Above the wardrobe's two drawers lies a fixed 18 mm plywood board, and you're designing its front edge piece. Datums: the bay's middle, the front face, the underside.

The bay is 517.5 wide, and the assembled board is tilted into it. Supports at both sides meet the underside: upright fillers over the first 20 of depth, ledges behind them. The plywood begins wherever your piece ends.

The upper drawer locks into this piece. Its lock pivots 15 to the right of the middle, 21 behind the front face and 28 below the underside. A flat bolt, 2.5 thick and reaching 38 from the pivot, swings up through a quarter turn. Expect a 50 N tug on the locked drawer, and 200 N of clothes on the whole board. 100 a year.

The bolt decides the depth. It comes up 21 behind the face, so a narrow 20 mm lip would put the slot right at the joint with the plywood. I make the rail 40 deep in solid teak, which leaves 18 of wood in front of the slot and 16 behind it.

Upright, the bolt reaches 38 − 28 = 10 above the underside, so the slot is 11 deep and leaves 7 of wood over it. It is 6 wide for a 2.5 mm bolt. Because the bolt swings, it enters up to √(38² − 28²) = 25.7 to one side, and a slot 60 long and centred on the pivot takes it from either side.

The rail is 18 thick to match the board it is glued to, and 513.5 long, so 2 mm at each end lets the board tilt in. Its long edges are eased by 1.5. It is sawn, routed and oiled.

The model, in FreeCAD:

```python
"""Cap rail."""

import FreeCAD as App
import Part
from FreeCAD import Vector

EASE = 1.5
WIDTH = 1150
POST_W = 45
DIVIDER_T = 25
OPEN = WIDTH / 2 - POST_W
CAP_T = 18
CAP_RAIL_D = 40
SHELF_PLAY = 2
BAY_W = OPEN - DIVIDER_T / 2
BARREL_L = 17
CASE_T = 8
HOOK_Y = BARREL_L + CASE_T / 2
FILLER_W = 35
WIDE_FILLER_W = 65
BOLT_SLOT = 60, 6, 11  # under the cap
DRAWER_X = (WIDE_FILLER_W - FILLER_W) / 2


def plank(length, width, thickness):
    """A planed board, with its four long edges eased."""
    board = Part.makeBox(length, width, thickness, Vector(-length / 2, 0, 0))
    long_edges = [e for e in board.Edges if abs(e.tangentAt(e.FirstParameter).x) > 0.9]
    return board.makeFillet(EASE, long_edges)


def mortise(point, length, width, depth):
    r = width / 2
    x = length / 2 - r
    outline = Part.Wire([
        Part.LineSegment(Vector(-x, -r, 0), Vector(x, -r, 0)).toShape(),
        Part.Arc(Vector(x, -r, 0), Vector(x + r, 0, 0), Vector(x, r, 0)).toShape(),
        Part.LineSegment(Vector(x, r, 0), Vector(-x, r, 0)).toShape(),
        Part.Arc(Vector(-x, r, 0), Vector(-x - r, 0, 0), Vector(-x, -r, 0)).toShape(),
    ])
    slot = Part.Face(outline).extrude(Vector(0, 0, depth))
    return slot.translated(Vector(*point))


rail = plank(BAY_W - 2 * SHELF_PLAY, CAP_RAIL_D, CAP_T)
rail = rail.cut(mortise((DRAWER_X, HOOK_Y, 0), *BOLT_SLOT))

result = rail
Part.show(result)
```
